On top of a robot's elbow hood, users plug in their own air hose and signal cable. The hood has a flat pad, 68 x 134 mm, with an opening of 38 x 100 in its middle and four M4 threads at 25 across and 58 along from the centre. The piece to design closes that opening and carries two bought fittings with M16 x 1.5 bodies: an air union and a 12-pole socket. Each is held from below by a nut 19 mm across flats, and both must be free for a hand to plug. Hoses tug at them as the arm swings. Splash and dust fall on it. Yearly number: 800.

A flat plate on a flat pad needs no forming. It is laser-cut from 3 mm DC01 and painted like the hood. Three millimetres is stiff enough for a tugging hose, and leaves most of each fitting's thread for its nut.

The outline is 64 x 130 with 6 mm corners, so it stays 2 mm inside the pad all round and no edge overhangs. The four screw holes are 4.5 mm. There is no gasket, so the joint turns splash aside but is not tight.

The two fittings go through 16.4 mm holes, 20 mm either side of the centre along the plate. Their nuts are about 22 mm across corners. At 40 mm spacing that leaves 18 mm between them for a spanner, and both fit inside the 38 mm wide opening. The fittings are put on at the bench, and the plate then drops onto the hood complete.

The model, in build123d:

```python
"""Outlet plate. Its underside lies on z = 0 and its length runs along y. The pad's centre is at x = -158, y = 0, because x counts from the elbow's axis."""

import math
from typing import NamedTuple
from build123d import *

FLOOR = Location()
STOCK = 3
THICK = 3  # of sheet covers
LEAD = 0.6  # lead-in of bores and spigots
DRILL_POINT = 140
WAYS = {"+X": (1, 0, 0), "-X": (-1, 0, 0), "+Y": (0, 1, 0), "-Y": (0, -1, 0), "+Z": (0, 0, 1), "-Z": (0, 0, -1)}


class Thread(NamedTuple):
    pitch: float
    clear: float  # clearance hole
    head: float  # ISO 4762
    key: float
    sink: float  # counterbore


METRIC = {3: Thread(0.5, 3.4, 5.5, 2.5, 6.5), 4: Thread(0.7, 4.5, 7, 3, 8), 5: Thread(0.8, 5.5, 8.5, 4, 10), 6: Thread(1, 6.6, 10, 5, 11), 8: Thread(1.25, 9, 13, 6, 15),
          10: Thread(1.5, 11, 16, 8, 18), 12: Thread(1.75, 13.5, 18, 10, 20), 16: Thread(2, 17.5, 24, 14, 26), 20: Thread(2.5, 22, 30, 17, 38)}


def polar(radius, angle, at=(0, 0)):
    return (at[0] + radius * math.cos(math.radians(angle)), at[1] + radius * math.sin(math.radians(angle)))


def grid(width, height, at=(0, 0)):
    """The four corners of a rectangle, anticlockwise."""
    return [(at[0] + u * width / 2, at[1] + v * height / 2) for u, v in ((1, -1), (1, 1), (-1, 1), (-1, -1))]


def turn(points, angle, at=(0, 0)):
    """Places turned about the origin, then shifted; a corner radius stays with its place."""
    c, s = math.cos(math.radians(angle)), math.sin(math.radians(angle))
    return [(at[0] + p[0] * c - p[1] * s, at[1] + p[0] * s + p[1] * c, *p[2:]) for p in points]


def corners(width, height, radius, at=(0, 0)):
    """The corners of a rounded rectangle, each with its radius."""
    return [(*p, radius) for p in grid(width, height, at)]


class Side(NamedTuple):
    """A face square to an axis: the way it looks and its level. Places on it are (x, y), (x, z) or (y, z)."""
    way: str
    level: float

    def down(self, depth):
        return Side(self.way, self.level - depth * sum(WAYS[self.way]))

    def back(self):
        return Side({"+": "-", "-": "+"}[self.way[0]] + self.way[1], self.level)

    def point(self, u=0, v=0):
        return Vector({"X": (self.level, u, v), "Y": (u, self.level, v), "Z": (u, v, self.level)}[self.way[1]])

    def at(self, u=0, v=0, angle=0):
        """Where a piece stands on the face, its x turned from u toward v."""
        return Plane(self.point(u, v), self.point(*polar(1, angle)) - self.point(), WAYS[self.way]).location

    def plane(self):
        return Plane(self.point(), self.point(1, 0) - self.point(), WAYS[{"X": "+X", "Y": "-Y", "Z": "+Z"}[self.way[1]]])


class Flat(NamedTuple):
    """An open face: the stock above it goes, inside a round (d) or a rectangle (width, height); fit: it gets a finishing pass."""
    name: str
    side: Side
    size: object
    at: tuple = (0, 0)
    stock: float = STOCK
    hole: float = 0  # open in the middle
    fit: bool = False


class Bore(NamedTuple):
    """A round seat or recess; cored: what is open already; island: a spigot that stays in it."""
    name: str
    side: Side
    d: float
    depth: float
    at: tuple = (0, 0)
    cored: float = 0
    fit: bool = False
    island: float = 0


class Pocket(NamedTuple):
    """A window or recess round the given circles (u, v, radius); rim: only so much of it is metal; frame: of a slanted one; fit: its floor gets a finishing pass."""
    name: str
    side: Side
    circles: list
    depth: float
    rim: float = 0
    frame: Location = FLOOR
    fit: bool = False


class Groove(NamedTuple):
    """An undercut in a bore, from the side's level down."""
    name: str
    side: Side
    d: float
    width: float
    bore: float
    at: tuple = (0, 0)


class Track(NamedTuple):
    """A round-ended slot about the origin: the radius of its middle, and the angles of its ends' centres."""
    name: str
    side: Side
    radius: float
    width: float
    start: float
    end: float
    depth: float


class Lead(NamedTuple):
    """The lead-in of a bore that is cut from the other side."""
    name: str
    side: Side
    d: float
    at: tuple = (0, 0)


class Spots(NamedTuple):
    """Seats for screw heads, cut by a flat drill."""
    name: str
    side: Side
    at: list
    d: float
    depth: float


class Holes(NamedTuple):
    """Drilled holes; tapped if they have a pitch; sink: (d, depth) of a counterbore, cone: d of a countersink; on: how deep the drill runs on; frame: of a slanted hole."""
    name: str
    side: Side
    at: list
    d: float
    depth: float
    pitch: float = 0
    reamed: bool = False
    through: bool = False
    sink: tuple = None
    cone: float = 0
    on: float = 0
    frame: Location = FLOOR
    point: float = DRILL_POINT

    @property
    def drill(self):
        return round(20 * (self.d - self.pitch - 0.2 * self.reamed)) / 20

    @property
    def drilled(self):
        """Depth of the drill's full diameter."""
        return self.on or self.depth + (0 if self.through else 2 * self.pitch + self.reamed)


def outline(points):
    """A sketch through (u, v) or (u, v, corner radius)."""
    with BuildSketch() as shape:
        Polygon(*[p[:2] for p in points], align=None)
        for p in points:
            if len(p) > 2 and p[2]:
                fillet(shape.vertices().sort_by_distance((*p[:2], 0))[0], p[2])
    face = shape.sketch.face()
    return face if face.normal_at().Z > 0 else -face


def tangents(circles):
    """For circles in anticlockwise order: the angle at which the outer tangent leaves each for the next."""
    return [math.degrees(math.atan2(b[1] - a[1], b[0] - a[0]) - math.acos((a[2] - b[2]) / math.dist(a[:2], b[:2]))) for a, b in zip(circles, circles[1:] + circles[:1])]


def hull(circles, inset=0):
    """A sketch stretched round circles (u, v, radius), given anticlockwise."""
    angles = tangents(circles)
    with BuildSketch() as shape:
        with BuildLine():
            for c, following, start, end in zip(circles, circles[1:] + circles[:1], angles[-1:] + angles[:-1], angles):
                CenterArc(c[:2], c[2] - inset, start, (end - start) % 360)
                Line(polar(c[2] - inset, end, c), polar(following[2] - inset, end, following))
        make_face()
    return shape.sketch.face()


def curved_slot(track):
    with BuildSketch() as shape:
        with BuildLine() as middle:
            CenterArc((0, 0), track.radius, track.start, track.end - track.start)
        SlotArc(middle.edge(), track.width)
    return shape.sketch.face()


def slab(shape, side, height, draft=0, edge=0):
    """A sketch drawn up from a side, with draft, its far edge rounded."""
    with BuildPart() as solid:
        extrude(side.plane() * shape, height, dir=WAYS[side.way], taper=draft)
        if edge:
            fillet(solid.faces().sort_by(Axis((0, 0, 0), WAYS[side.way]))[-1].edges(), edge)
    return solid.part


def turned(profile, axis="Z", at=(0, 0)):
    """A profile of (radius, level) or (radius, level, corner radius) revolved about an axis through a place."""
    place = Plane(Side("+" + axis, 0).at(*at))
    with BuildPart() as solid:
        revolve(Plane(place.origin, place.x_dir, -place.y_dir) * outline(profile), Axis(place.origin, place.z_dir))
    return solid.part


def cutter(cut):
    """The room that one hole, bore or groove takes, below z = 0."""
    r = cut.d / 2
    if isinstance(cut, Groove):
        return turned([(0, 0), (r, 0), (r, -cut.width), (0, -cut.width)])
    if isinstance(cut, Lead):
        return turned([(0, 0), (r + LEAD, 0), (r - 1, -LEAD - 1), (0, -LEAD - 1)])
    if isinstance(cut, Spots):
        return turned([(0, 0), (r, 0), (r, -cut.depth), (0, -cut.depth)])
    if isinstance(cut, Bore):
        if cut.island:
            s = cut.island / 2
            return turned([(s - LEAD, 0), (r, 0), (r, -cut.depth), (s, -cut.depth), (s, -LEAD)])
        return turned([(0, 0), *([(r + LEAD, 0), (r, -LEAD)] if cut.fit else [(r, 0)]), (r, -cut.depth), (0, -cut.depth)])
    mouth = [(cut.sink[0] / 2, 0), (cut.sink[0] / 2, -cut.sink[1]), (r, -cut.sink[1])] if cut.sink else [(cut.cone / 2, 0), (r, r - cut.cone / 2)] if cut.cone else [(r, 0)]
    core = cut.drill / 2
    tip = cut.drilled + core / math.tan(math.radians(cut.point / 2))
    end = [(0, -cut.depth)] if cut.through else [(core, -cut.depth), (core, -cut.drilled), (0, -tip)] if cut.drilled > cut.depth and core < r else [(0, -tip)]
    return turned([(0, 0), *mouth, (r, -cut.depth), *end])


def machine(cuts):
    """Takes faces, seats, pockets and holes out of the piece that is being built."""
    for cut in cuts:
        if isinstance(cut, Flat):
            with BuildSketch(cut.side.plane()) as area:
                with Locations(cut.at):
                    Rectangle(*cut.size) if isinstance(cut.size, tuple) else Circle(cut.size / 2)
            extrude(area.sketch, cut.stock + 1, dir=WAYS[cut.side.way], mode=Mode.SUBTRACT)
        elif isinstance(cut, Pocket):
            add(cut.frame * slab(hull(cut.circles), cut.side.back(), cut.depth), mode=Mode.SUBTRACT)
        elif isinstance(cut, Track):
            add(slab(curved_slot(cut), cut.side.back(), cut.depth), mode=Mode.SUBTRACT)
        else:
            room, frame = cutter(cut), cut.frame if isinstance(cut, Holes) else FLOOR
            with Locations(*[frame * cut.side.at(*p) for p in (cut.at if isinstance(cut, (Holes, Spots)) else [cut.at])]):
                add(room, mode=Mode.SUBTRACT)


OUTLET = (64, 130)
OUTLET_AT = (-158, 0)
OUTLET_HOLES = grid(50, 116, OUTLET_AT)
BULKHEAD = 16
OUTLETS = [(0, -20), (0, 20)]  # air, signals


class Sheet(NamedTuple):
    """Laser-cut sheet on z = 0. Tabs stand up from its edge y = 0, bent at a radius of one thickness; each is drawn from the end of its bend."""
    thick: float
    base: Face
    tabs: tuple = ()
    drilled: tuple = ()


def pierced(edge, *openings):
    """A sketch with openings: other sketches, or (diameter, places)."""
    with BuildSketch() as shape:
        add(edge)
        for opening in openings:
            if isinstance(opening, tuple):
                with Locations(*opening[1]):
                    Circle(opening[0] / 2, mode=Mode.SUBTRACT)
            else:
                add(opening, mode=Mode.SUBTRACT)
    return shape.sketch.face()


def passing(m, places):
    return METRIC[m].clear, places


OUTLET_PLATE = Sheet(THICK, pierced(outline(corners(*OUTLET, 6, OUTLET_AT)), passing(4, OUTLET_HOLES), (BULKHEAD + 0.4, turn(OUTLETS, 0, OUTLET_AT))))
sheet = OUTLET_PLATE

t = sheet.thick
with BuildPart() as piece:
    extrude(sheet.base, t, dir=WAYS["+Z"])
    for tab in sheet.tabs:
        root = tab.edges().sort_by(Axis.Y)[0].bounding_box()
        revolve(Plane.XZ * outline(grid(root.size.X, t, (root.center().X, t / 2))), Axis((0, 0, 2 * t), WAYS["+X"]), 90)
        extrude(Plane.XZ.offset(-t) * Pos(0, 2 * t) * tab, t, dir=WAYS["+Y"])
    machine(sheet.drilled)

result = piece.part
```
